The tyre of a steered drive wheel: it carries 24.5 kN on dusty concrete that takes 5 N/mm² on average over the contact patch, at up to 113 m/min, and also scrubs on the spot.

The axle runs 187.5 mm above the floor. Fork plates stand 85 mm each side of the wheel's middle plane, and a steel block passes 192.2 mm above the axle.

It sits on an iron rim, 150 mm wide. From the middle plane outward, the rim's diameter is 329 mm, falling to 326.4 mm at 62 mm out, then steps down to 298 mm at 69 mm and stays there to the edge. Corners at the step have 5 mm radii. Twenty-four ribs, about 1.7 mm high, lie across the crown. The rim comes blasted and primed.

A full brake stop puts 4.0 kN along the tread. We need 300 a year, and worn ones are replaced together with the rim.

Floor pressure sets the width. At 150 mm, less two 7 mm corner radii, 136 mm carry. I estimate that hard rubber yields 1.5 mm here, which gives a patch 47 mm long and, on average, 24.5 kN / (136 × 47) = 3.8 N/mm². The yield is still to be tested.

The width leaves 10 mm to each fork plate. The axle height sets the diameter, 375 mm, which passes 4.7 mm under the block.

The tread is moulded straight onto the rim and cured there, so the bond covers the whole crown. The rubber also fills the spaces between the ribs, which key it against drive and braking, and it wraps the crown's shoulders, which hold it sideways. It is 23 to 24 mm thick where it carries and 38.5 mm at the flanks. The rounded corners spare the edges when the wheel scrubs.

The model, in build123d:

```python
"""Tread."""

import math
from build123d import *

EDGE = 1
WHEEL_D, WHEEL_W = 375, 150


def polar(r, angle):
    return r * math.cos(math.radians(angle)), r * math.sin(math.radians(angle))


def circle_of(pcd, count, start=0.0):
    return [polar(pcd / 2, start + k * 360 / count) for k in range(count)]


RIM_D, TREAD_R = 298, 7
CROWN_D, CROWN_W, RIM_LIP, CAST_DRAFT, CAST_R = 329, 124, 6, 1.2, 5
RIBS, RIB_D, RIB_END_D = 24, 6, 3.4                              # low ribs across the crown key the tread against its torque


def chamfered(points):
    """The corners (diameter, z) of a half section, each chamfer opened into its two ends."""
    corners = []
    for before, (d, z, *size), after in zip([points[-1], *points], points, [*points[1:], points[0]]):
        for d2, z2, *_ in (before, after) if size else ():
            share = size[0] / math.hypot((d2 - d) / 2, z2 - z)
            corners.append((d + (d2 - d) * share, z + (z2 - z) * share))
        corners += [] if size else [(d, z)]
    return corners


def half_section(points):
    with BuildSketch(Plane.XZ) as sketch:
        with BuildLine():
            Polyline([(d / 2, z) for d, z in chamfered(points)], close=True)
        make_face()
    return sketch.sketch


def turned(points):
    with BuildPart() as part:
        revolve(half_section(points), Axis.Z)
    return part.part


def rim_outside(past=0):
    """What the tread is cast on, drafted from the middle; past: more length at both ends."""
    taper, shoulder, lip = 2 * math.tan(math.radians(CAST_DRAFT)), CROWN_W / 2, WHEEL_W / 2 - RIM_LIP
    side = [(CROWN_D - taper * shoulder, shoulder), (RIM_D + taper * RIM_LIP, lip), (RIM_D - taper * past, WHEEL_W / 2 + past), (0, WHEEL_W / 2 + past)]
    section = half_section([*((d, -z) for d, z in side[::-1]), (CROWN_D, 0), *side])
    rib = turned([(0, CAST_R - shoulder), (RIB_END_D, CAST_R - shoulder), (RIB_D, 0), (RIB_END_D, shoulder - CAST_R), (0, shoulder - CAST_R)])
    with BuildPart(mode=Mode.PRIVATE) as part:
        revolve(section, Axis.Z)
        fillet([e for e in part.edges().filter_by(GeomType.CIRCLE) if shoulder - EDGE < abs(e.center().Z) < lip + EDGE], CAST_R)
        with Locations(circle_of(CROWN_D - taper * shoulder, RIBS, 180 / RIBS)):
            add(rib)
    return part.part


rim = rim_outside(EDGE)
with BuildPart() as part:
    Cylinder(WHEEL_D / 2, WHEEL_W)
    fillet(part.edges().filter_by(GeomType.CIRCLE), TREAD_R)
    add(rim, mode=Mode.SUBTRACT)

result = part.part
```
